A steered aircraft antenna turns by a pinion that runs round this fixed gear; 40 are needed a year. Measured from the gear's axis and its flat seat on an aluminium base, the pinion (17 teeth, module 0.8, 20 degrees) stands 108.8 mm out, spans heights of -1 to 9 mm, and passes on up to 11.5 N m about the gear's axis. The base has a spigot 171.84 mm across and 7 mm high. On a radius of 93 mm it has eight M4 threads, from 22.5 degrees on, and 5 mm dowels at 0, 135 and 225 degrees, standing 6 mm high. A clamp ring turns 8.7 mm above the seat, out to a radius of 92 mm. It all works in grease from -55 to +70 C.

The centre distance fixes the teeth: 2 x 108.8 / 0.8 - 17 = 255. The tooth load is 11.5 / 0.102 = 113 N, light for a face 8 mm wide, so stainless 303 will do without hardening. The pinion overlaps that face by 1 mm on each side.

Steel and aluminium part by about 0.04 mm at the dowels in the cold. I therefore give the dowels radial slots, 5.02 mm wide and 1.5 mm longer than that, which hold the centre while the base shrinks or grows. The 172 mm bore clears the spigot by 0.08 mm in radius and only guides the gear on to its dowels.

The clamp ring passes 0.7 mm above the gear and over the inner edges of the screws' heads, so these are countersunk flush. The blank is turned from hollow bar, then drilled and slotted, and hobbed on its finished bore so that the teeth run true to it.

The part in build123d (millimetres):

```python
"""Ring gear."""

from math import acos, cos, degrees, pi, radians, sin, tan
from build123d import *

CLEAR = {2: 2.4, 2.5: 2.9, 3: 3.4, 4: 4.5, 5: 5.5, 6: 6.6}
LEAD_IN = 0.5
FLAT_HEAD = 2.24  # an ISO 10642 countersink, in diameters
SLOT_FLOAT = 1.5  # each dowel stands in a slot that is so much longer than wide


def polar(r, angle, centre=(0, 0)):
    return centre[0] + r * cos(radians(angle)), centre[1] + r * sin(radians(angle))


def circle_of(count, r, first=0, centre=(0, 0)):
    return [polar(r, first + 360 * k / count, centre) for k in range(count)]


def both(size, middle=0):
    return middle - size, middle + size


def slip(d):
    """The width of a slot that slips over a dowel of this diameter."""
    return round(d + 0.02, 2)


MODULE, PRESSURE_ANGLE, BACKLASH = 0.8, 20, 0.04
RING_TEETH = 255
GEAR_WIDTH = 8
GEAR_BORE_R = 86
GEAR_SCREW_R = 93
GEAR_SCREWS, GEAR_KEYS = circle_of(8, GEAR_SCREW_R, 22.5), (0, 135, 225)
DOWN = (Align.CENTER, Align.CENTER, Align.MAX)
X, Y, Z = Vector(1, 0, 0), Vector(0, 1, 0), Vector(0, 0, 1)


def facing(point, way):
    """A place whose z points that way."""
    return Location(Plane(point, x_dir=Y if abs(way.X) > 0.9 else X, z_dir=way))


def on_top(points, z):
    return [Pos(x, y, z) for x, y in points]


def beneath(points, z):
    return [facing((x, y, z), -Z) for x, y in points]


def drilled(places, d, depth):
    with Locations(*places):
        Cylinder(d / 2, depth, align=DOWN, mode=Mode.SUBTRACT)


def chamfered(places, d, size=LEAD_IN):
    with Locations(*places):
        Cone(d / 2, d / 2 + size, size, align=DOWN, mode=Mode.SUBTRACT)


def countersunk(places, d, depth):
    """For an ISO 10642 screw, flush."""
    drilled(places, CLEAR[d], depth)
    chamfered(places, CLEAR[d], (FLAT_HEAD * d - CLEAR[d]) / 2)


def slotted(places, width, depth, play=SLOT_FLOAT):
    """Slots along each place's x."""
    with BuildSketch(mode=Mode.PRIVATE) as slot:
        SlotOverall(width + play, width)
    for place in places:
        extrude(place * slot.sketch, -depth, mode=Mode.SUBTRACT)


def radial(r, angles, z, way=Z):
    """Places on a circle, each with its x pointing outward."""
    return [Rot(Z=angle) * facing((r, 0, z), way) for angle in angles]


def tip_radius(teeth):
    return MODULE * (teeth / 2 + 1)


def gear_face(teeth):
    """Involute teeth, the first on +x."""
    pitch_r, alpha = MODULE * teeth / 2, radians(PRESSURE_ANGLE)
    base_r, root_r, tip_r = pitch_r * cos(alpha), pitch_r - 1.25 * MODULE, tip_radius(teeth)

    def half(r):
        roll = acos(min(base_r / r, 1))
        return degrees((pi * MODULE / 2 - BACKLASH) / (2 * pitch_r) + tan(alpha) - alpha - tan(roll) + roll)

    low = max(base_r, root_r)
    flank, edges = (low, (low + tip_r) / 2, tip_r), []
    for k in range(teeth):
        mid = 360 * k / teeth
        for side in (-1, 1):
            edges.append(Edge.make_three_point_arc(*[polar(r, mid + side * half(r)) for r in flank]))
            if low > root_r:
                edges.append(Edge.make_line(*[polar(r, mid + side * half(low)) for r in (root_r, low)]))
        edges.append(Edge.make_line(*[polar(tip_r, a) for a in both(half(tip_r), mid)]))
        edges.append(Edge.make_line(polar(root_r, mid + half(low)), polar(root_r, mid + 360 / teeth - half(low))))
    return Face(Wire(edges))


with BuildPart() as gear:
    extrude(gear_face(RING_TEETH), GEAR_WIDTH, dir=Z)
    drilled([Pos(Z=GEAR_WIDTH)], 2 * GEAR_BORE_R, GEAR_WIDTH)
    chamfered(beneath([(0, 0)], 0), 2 * GEAR_BORE_R)
    countersunk(on_top(GEAR_SCREWS, GEAR_WIDTH), 4, GEAR_WIDTH)
    slotted(radial(GEAR_SCREW_R, GEAR_KEYS, GEAR_WIDTH), slip(5), GEAR_WIDTH)

result = gear.part
```
